The outer end of a small air pump needs a cover that presses a rubber valve sheet flat and leads air in and out through two hoses of 2.5 mm bore, which leave side by side toward -x. From the centre of its inner face, it meets a 20 mm square plate, 6.5 mm thick, with 2.4 mm holes on a 15 mm square, and behind that a 5 mm bracket for the screws to bite in; a 1.9 mm dowel stands 1.2 mm out of the plate at x = 5.8. The inlet flap, 3 mm across, shuts against the cover at y = -3.4, and the outlet flap at y = 3.4 lifts into it from a root at x = -2.8; there is 4.5 mm of depth before the housing's ribs, the air reaches 0.06 MPa, and 20,000 are made a year.

The inner face is both a gasket face and a valve seat, so it must stay flat under four screws. PBT with 30% glass is stiff and keeps its shape. Injection moulding forms the pockets and barbs, and one slide carries the pins for both airways.

The cover is 3.4 mm thick, which holds barbs of 3.2 mm crest within its depth. They stand 6.8 mm apart, so the hoses do not touch. Each has a 1.3 mm airway. The inlet's ends in a 1.6 mm port, which the 3 mm flap covers by 0.7 mm all round. The outlet's ends in a pocket 5.6 x 4.6 mm and 2.4 mm deep, where the flap can lift. The pocket starts at the flap's root, so the root stays clamped.

The corners are cut down to 1.8 mm. The screw heads then stand only 0.2 mm proud, and a 13 mm screw enters the bracket by 13 - 1.8 - 6.5 = 4.7 mm. At full thickness it would have 3.1 mm.

A blind hole takes the dowel and prevents fitting the cover the wrong way round.

CAD program (CadQuery, mm):

```python
"""Port cover."""

import cadquery as cq

DRAFT = 0.6
CLEAR = 2.4
BARB_L, AIRWAY = 6, 1.3  # for hose 4 x 2.5
STACK = 20
STACK_SCREWS = 15
COVER_T = 3.4
COVER_SEAT = 1.8
PORT_Y = 3.4
FLAP_L = 2.8
DOWEL_D = 2
DOWEL_X = 5.8
COVER_BARBS = [(-STACK / 2, y, COVER_T / 2) for y in (-PORT_Y, PORT_Y)]  # inlet, outlet


def turned(*profile):
    """A solid about Z from (radius, z) corners."""
    return cq.Workplane("XZ").polyline(profile).close().revolve(360, (0, 0), (0, 1))


def barb():
    return turned((0, -1), (1.45, -1), (1.45, BARB_L - 2.8), (1.6, BARB_L - 2.5), (1.25, BARB_L), (0, BARB_L))


def stack_plate(thickness, hole):
    outline = cq.Sketch().rect(STACK, STACK).vertices().fillet(2.4)
    return (
        cq.Workplane("XY")
        .placeSketch(outline)
        .extrude(thickness, taper=DRAFT)
        .rarray(STACK_SCREWS, STACK_SCREWS, 2, 2)
        .circle(hole / 2)
        .cutThruAll()
    )


def flap_pocket(y, face, depth):
    """As long as the sheet's window, so that the flap's root is clamped flat."""
    return (
        cq.Workplane("XY", origin=(0, y, face))
        .rect(2 * FLAP_L, 4.6)
        .extrude(depth)
        .edges("|Z")
        .fillet(1.5)
    )


corners = (
    cq.Workplane("XY", origin=(0, 0, COVER_SEAT))
    .rarray(STACK, STACK, 2, 2)
    .rect(9.6, 9.6)
    .extrude(COVER_T)
    .edges("|Z")
    .fillet(2.3)
)
cover = stack_plate(COVER_T, CLEAR).cut(corners)

for place in COVER_BARBS:
    cover = cover.union(barb().rotate((0, 0, 0), (0, 1, 0), -90).translate(place))

airways = (
    cq.Workplane("YZ", origin=(-STACK, 0, COVER_T / 2))
    .pushPoints([(-PORT_Y, 0), (PORT_Y, 0)])
    .circle(AIRWAY / 2)
    .extrude(STACK)
)
cover = cover.cut(airways)
cover = cover.cut(flap_pocket(PORT_Y, 0, 2.4))  # the outlet flap opens into this

inlet = cq.Workplane("XY").center(0, -PORT_Y).circle(0.8).extrude(2.4)
dowel = cq.Workplane("XY").center(DOWEL_X, 0).circle(DOWEL_D / 2 + 0.05).extrude(1.6)

result = cover.cut(inlet).cut(dowel)
```
